The servo that turns a robot arm's turret sits upside down, its output fixed to the foot below, so its case has to turn with the turret. This part ties the case to the turret without loading the shaft sideways.

Origin on the shaft's axis, x toward the servo's short end:

- servo case 40.7 x 19.7 mm, centred at x = -10, passing down through the part; ears 54 x 18.6 mm, with 4.4 mm holes at 49 x 10 mm and a 1.4 mm rib along the middle of each ear;
- two M3-threaded standoffs at x = -30, y = ±15.5, their tops 1.9 mm below the ears' faces;
- turret walls at y = ±29;
- torque up to 1.08 N m, both ways;
- shaft and turret may be a few tenths of a millimetre out of line.

Yearly number: 2,000.

This is a torque arm. The standoffs stand 31 mm apart, so 1.08 N m puts 1.08 / 0.031 = 35 N on each. A flat plate carries that easily, and the 1.9 mm between standoffs and ears sets its thickness. I cut it by laser from 5052-H32 sheet.

Only the tail is screwed to the turret. The nose is held by nothing but the servo, so it can give a little up and down with the shaft; sideways the plate is stiff. The standoff holes are 3.6 mm for M3 screws: the servo finds its own centre with 0.3 mm of freedom each way before the screws are tightened. That takes up an offset that turns with the turret. It does not take up a shaft that stands off the turret's own turning axis: that offset changes as the turret turns, and the tightened plate then pushes the shaft sideways. There the plate as drawn misses the brief, which allows a few tenths of a millimetre of either kind. What must change is the fixing at the foot: the servo's output has to be centred on the turret's bearing before it is screwed tight there, so that only the offset that turns with the turret is left.

The window is 41.2 x 20.2 mm, 0.25 mm clear all round, with notches for the ears' ribs. The ear holes are 4.3 mm for M4 screws and nuts. The plate is 40 mm wide at the tail, to leave metal outside the standoff holes, and 27 mm at the nose. Both ends reach 6 mm past the centres of the ear holes.

CAD program (OpenSCAD, mm):

```openscad
// Waist plate. Torque arm: two standoffs at its tail keep the waist servo's case from turning, and its nose is held by the servo alone

$fn = 96;

T = 1.9;
M4_CLEAR = 4.3;
SERVO_L = 40.7;
SERVO_W = 19.7;
SERVO_MID = -10;
EAR_PITCH = [49, 10];
WINDOW_PLAY = 0.25;
STANDOFFS = [for (side = [1, -1]) [-30, side * 15.5]];
WAIST_PLATE_X = [-40.5, 20.5];
WAIST_PLATE_TAPER = [-24, -12];
WAIST_PLATE_HALF = 20;
WAIST_PLATE_NOSE = 13.5;
WAIST_PLATE_HOLE = 3.6;  // the servo finds its centre on the horn before the plate's screws are drawn up

function xy(c) = [c[0], c[1]];
function unit(v) = v / norm(v);

// Points of the arc of radius r that rounds corner b between a and c.
function arc(a, b, c, r) =
    let (
        u = unit(a - b),
        v = unit(c - b),
        half = acos(u * v) / 2,
        centre = b + unit(u + v) * r / sin(half),
        start = b + u * r / tan(half) - centre,
        from = atan2(start[1], start[0]),
        sweep = sign(cross(v, u)) * (180 - 2 * half),
        steps = ceil(abs(sweep) * $fn / 360)
    )
    [for (i = [0 : steps]) centre + r * [cos(from + sweep * i / steps), sin(from + sweep * i / steps)]];

// A polygon through corners [x, y, radius].
module outline(corners) {
    n = len(corners);
    polygon([
        for (i = [0 : n - 1])
            each arc(xy(corners[(i + n - 1) % n]), xy(corners[i]), xy(corners[(i + 1) % n]), corners[i][2])
    ]);
}

// An outline from its half on the side of +y.
module symmetric(corners) {
    outline(concat(
        corners,
        [for (i = [len(corners) - 1 : -1 : 0]) [corners[i][0], -corners[i][1], corners[i][2]]]
    ));
}

EAR_HOLES = [for (i = [1, -1], j = [1, -1]) [SERVO_MID + i * EAR_PITCH[0] / 2, j * EAR_PITCH[1] / 2]];

module slot(length, width) {
    hull()
        for (side = [1, -1])
            translate([side * (length - width) / 2, 0])
                circle(d = width);
}

// Window, rib notches and four holes for a standard-size servo.
module servo_window(hole) {
    translate([SERVO_MID, 0]) {
        offset(r = 0.6)
            square([SERVO_L + 2 * WINDOW_PLAY - 1.2, SERVO_W + 2 * WINDOW_PLAY - 1.2], center = true);
        slot(EAR_PITCH[0] + 3, 2.2);
    }
    for (p = EAR_HOLES)
        translate(p)
            circle(d = hole);
}

linear_extrude(height = T)
    difference() {
        symmetric([
            [WAIST_PLATE_X[0], WAIST_PLATE_HALF, 4],
            [WAIST_PLATE_TAPER[0], WAIST_PLATE_HALF, 6],
            [WAIST_PLATE_TAPER[1], WAIST_PLATE_NOSE, 6],
            [WAIST_PLATE_X[1], WAIST_PLATE_NOSE, 3]
        ]);
        servo_window(M4_CLEAR);
        for (p = STANDOFFS)
            translate(p)
                circle(d = WAIST_PLATE_HOLE);
    }
```
